Front panel of a countertop baker with two like sets of controls. It closes the base below the deck's front lip.

Datum: middle of the base's front, at its underside.

1. Opening: 597.6 mm between the side walls, 92 mm high up to the lip. The lip is 20 mm tall and 1.2 mm thick, and lies flush with the front.
2. Two sets, centred at x = ±149, all on one line about 48 mm up. From each centre: rocker 22 × 30 at -84; rocker 11 × 30 at -55; 14 mm lamp at -31; thermostat shaft at 22.5 with M4 screws 14 mm to each side; timer 40.5 × 50.5 at 90.5.
3. Snap-in units grip 1.7 mm in all, including a 0.5 mm front film.
4. The floor is screwed up from below with M4 at x = ±100, 11 mm behind the front.
5. Batter runs down from the deck and must stay out.
6. 1,500 a year.

The snap-in units settle the thickness: 1.7 mm less the film leaves 1.2 mm. I use stainless 304, which stands daily wet wiping, laser-cut and bent on the brake.

Batter decides the profile. The face leans back 6°, so its top lies about 10 mm behind the front, under the lip. From there a ledge comes forward and a 10 mm edge turns up close behind the lip. A spill drips off the lip in front of the panel, and would have to climb that edge to get in. That alone fails at the ends: ledge, edge and lower flange stop 2.6 mm short of each side wall, which leaves a hole at all four corners, and the 0.2 mm side seams are open too. Batter would creep in there, so once the panel is welded in, the four corners are filled with food-grade silicone, from inside, and a bead of it is laid round the free edges of both side flanges. Batter can still enter a side seam from the front, but gets no further than the bead. The silicone has a day to cure before the controls and the floor go in.

The panel is 597.2 mm wide, which leaves 0.2 mm at each side wall. Side flanges 15 mm deep give the welds a face to sit on. A level 18 mm flange at the bottom carries two M4 clinch nuts for the floor. That makes five bends in one piece. The lamp hole is 14.3 mm and the shaft hole 9 mm.

The model, in OpenSCAD:

```openscad
/*
Control panel. Leaning fascia; its lower flange lies level, and its upper one turns up behind the deck's lip, which sheds spills over it.

Drawn in the face's own frame: x across, y up the face, z out of it, from the middle of the face's foot.
PANEL places it in the machine, whose heights count from the table, BASE_Z (35 mm) below the brief's datum.
*/

$fn = 96;
eps = 0.01;

WIDTH = 600;
HEIGHT = 112;
LIP = 20;
SHEET = 1.2;
BEND_R = 1.2;
BASE_Z = 35;
SEAM = 0.2;
FLANGE = 18;
FRONT_SCREWS = [for (s = [-1, 1]) [s * 100, 11]];
M4_HOLE = 4.5;
CLINCH_HOLE = 5.4;
LEAN = 6;
PANEL_W = WIDTH - 2 * (SHEET + SEAM);
PANEL_TUCK = 1;
PANEL_H = (HEIGHT - LIP + PANEL_TUCK) / cos(LEAN);
PANEL_LEDGE = PANEL_H * sin(LEAN) - SHEET / 2 - SEAM;
PANEL_EAR = 15;  // side flanges
PANEL_UP = 10;   // the edge that stands up behind the deck's lip
FIELD = 298;
FIELDS = [-FIELD / 2, FIELD / 2];
CONTROL_Y = 48;
POWER_X = -84;
ALARM_X = -55;
LAMP_X = -31;
KNOB_X = 22.5;
TIMER_X = 90.5;
// standard rocker cut-outs 22 x 30 and 11 x 30
POWER_W = 22;
ALARM_W = 11;
ROCKER_H = 30;
LAMP_HOLE = 14.3;
SHAFT_HOLE = 9;
STAT_PITCH = 28;  // thermostat face: two M4 at 28
TIMER_CUT = [40.5, 50.5];

function heading(a, b) = atan2(b.y - a.y, b.x - a.x);
function normal(h) = [-sin(h), cos(h)];

// One face of the sheet: its two ends, and an arc for each bend between them.
function face_line(points, thickness, radius, side) =
    let (
        last = len(points) - 1,
        shift = side * thickness / 2,
        middle_r = radius + thickness / 2
    )
    [
        points[0] + normal(heading(points[0], points[1])) * shift,
        for (i = [1 : last - 1])
            let (
                h1 = heading(points[i - 1], points[i]),
                h2 = heading(points[i], points[i + 1]),
                bend = (h2 - h1 + 540) % 360 - 180,
                turn = sign(bend),
                centre = points[i]
                    - [cos(h1), sin(h1)] * middle_r * tan(abs(bend) / 2)
                    + normal(h1) * turn * middle_r,
                r = middle_r - turn * shift,
                steps = ceil($fn * abs(bend) / 360)
            )
            for (k = [0 : steps])
                centre - normal(h1 + bend * k / steps) * turn * r,
        points[last] + normal(heading(points[last - 1], points[last])) * shift
    ];

// Sheet bent along the points of its middle line, from start to end along z.
module folded(points, thickness, radius, start, end) {
    left = face_line(points, thickness, radius, 1);
    right = face_line(points, thickness, radius, -1);
    translate([0, 0, start])
        linear_extrude(height = end - start)
            polygon(concat(left, [for (i = [len(right) - 1 : -1 : 0]) right[i]]));
}

// Takes children from the machine's frame to the face's own.
module PANEL_inverse() {
    translate([0, 0, -SHEET / 2])
        rotate([LEAN - 90, 0, 0])
            translate([0, -SHEET, -(BASE_Z + SHEET / 2)])
                children();
}

t = SHEET;
s = sin(LEAN);
c = cos(LEAN);
x = PANEL_W / 2 - t / 2;
flat = PANEL_W / 2 - t - BEND_R;
mid = -t / 2;
y = PANEL_H - PANEL_LEDGE * s;
z = mid + PANEL_LEDGE * c;

// Ledge, edge and lower flange end short of the side walls; silicone fills these corners and seals the side flanges after welding.
module panel() {
    rotate([90, 0, 90])
        folded(
            [[FLANGE * s, mid - FLANGE * c], [0, mid], [PANEL_H, mid], [y, z], [y + PANEL_UP * c, z + PANEL_UP * s]],
            t, BEND_R, -flat, flat
        );
    rotate([90, 0, 0])
        folded([[-x, -PANEL_EAR], [-x, mid], [x, mid], [x, -PANEL_EAR]], t, BEND_R, 2 - PANEL_H, -2);
}

difference() {
    panel();

    // Openings for each station's controls.
    for (field = FIELDS)
        translate([field, CONTROL_Y, -t - eps])
            linear_extrude(height = t + 2 * eps) {
                for (cut = [
                    [POWER_X, [POWER_W, ROCKER_H]],
                    [ALARM_X, [ALARM_W, ROCKER_H]],
                    [TIMER_X, TIMER_CUT]
                ])
                    translate([cut[0], 0])
                        square(cut[1], center = true);
                for (cut = [
                    [LAMP_X, LAMP_HOLE],
                    [KNOB_X, SHAFT_HOLE],
                    [KNOB_X - STAT_PITCH / 2, M4_HOLE],
                    [KNOB_X + STAT_PITCH / 2, M4_HOLE]
                ])
                    translate([cut[0], 0])
                        circle(d = cut[1]);
            }

    for (p = FRONT_SCREWS)
        PANEL_inverse()
            translate([p.x, p.y, BASE_Z])
                cylinder(d = CLINCH_HOLE, h = 4 * t, center = true);
}
```
